- Joins a printer's belt-driven slider to an upright plate that carries the lift column and print head.
- Datum: the middle of the slider's top face, x along the travel, y to the rear.
- The slider is 100 mm along x and 65 mm along y, with M4 threads at (±44, ±24).
- The upright plate's top edge is level with the slider's top, between y -63.5 and -55.5, x ±30. It has M4 threads at x -22, 0 and 22.
- The lift column rises directly in front of y -63.5.
- A sheet bracket for a drag chain lies flat on this part from y 4 to 36.5, x -79 to -18. It needs M4 threads at (-42, 12) and (-26, 12).
- A circuit board on spacers needs M3 threads at (±34, -46) and (±34, -8).
- Load: 50 N down and 30 N forward at the upright plate.
- 200 a year.

Everything here lies in one plane, so a flat plate does it: 100 x 100 x 8 mm, milled from 6061 in two set-ups. It matches the slider's length, reaches forward to y -63.5, flush with the upright plate, and back to y 36.5, so that the chain bracket's foot is carried over its whole depth.

Strength doesn't set the thickness. The 50 N acts 27 mm beyond the slider's edge, and 50 x 27 / (100 x 8² / 6) is only 1.3 MPa. The screws set it. The bracket's foot covers the slider screw at (-44, 24), so the heads must lie below the surface. A 4.5 mm counterbore sinks the 4 mm heads and leaves 3.5 mm of metal under them. The bracket's M4 threads get the full 8 mm, twice their diameter.

The three screws into the upright plate go through plain 4.5 mm holes at y -59.5, the middle of its 8 mm edge. Nothing lies over their heads, so they stay proud.

CAD program (OpenSCAD, mm):

```openscad
// Carriage top. x and y start from the middle of the slider's top face, but z = 0 lies 86 below that face.

$fn = 96;
eps = 0.01;

MODULE = 65;
HALF = MODULE / 2;
SLIDER = 100;
SLIDER_Z = 86;
SLIDER_HOLES = [88, 48];
OUTER_RAIL = 980;
OUTER_BLOCK = 24;
OUTER_SEAT = [OUTER_RAIL + 16, 15.2, 1];
CARRIAGE = 8;
CARRIAGE_Y = OUTER_SEAT[2] - HALF - OUTER_BLOCK;
CARRIAGE_XS = [-22, 0, 22];
ARM_HOLES = [[-42, 12], [-26, 12]];
HEAD_BOARD_Y = -27;
HEAD_BOARD_HOLES = [68, 38];
CLEAR = 4.5;        // M4
COUNTERBORE = 7.5;  // M4

function grid(size) = [for (u = [-1, 1], v = [-1, 1]) [u * size[0] / 2, v * size[1] / 2]];

HEAD_BOARD_POSTS = [for (p = grid(HEAD_BOARD_HOLES)) [p[0], HEAD_BOARD_Y + p[1]]];

top = SLIDER_Z + CARRIAGE;

module plate(x, y, z, r) {
    translate([x[0], y[0], z[0]])
        linear_extrude(z[1] - z[0])
            offset(r = r) offset(delta = -r)
                square([x[1] - x[0], y[1] - y[0]]);
}

// Holes down from the top face.
module drill(points, d, depth) {
    for (p = points)
        translate([p[0], p[1], top - depth])
            cylinder(d = d, h = depth + eps);
}

// A thread at its major diameter.
module tap(points, size, depth) {
    drill(points, size, depth);
}

module counterbore(points, depth, head) {
    drill(points, CLEAR, depth);
    drill(points, COUNTERBORE, head);
}

difference() {
    plate([-SLIDER / 2, SLIDER / 2], [CARRIAGE_Y - CARRIAGE, HALF + 4], [SLIDER_Z, top], 3);
    counterbore(grid(SLIDER_HOLES), CARRIAGE + eps, 4.5);
    drill([for (x = CARRIAGE_XS) [x, CARRIAGE_Y - CARRIAGE / 2]], CLEAR, CARRIAGE + eps);
    tap(ARM_HOLES, 4, CARRIAGE + eps);
    tap(HEAD_BOARD_POSTS, 3, CARRIAGE + eps);
}
```
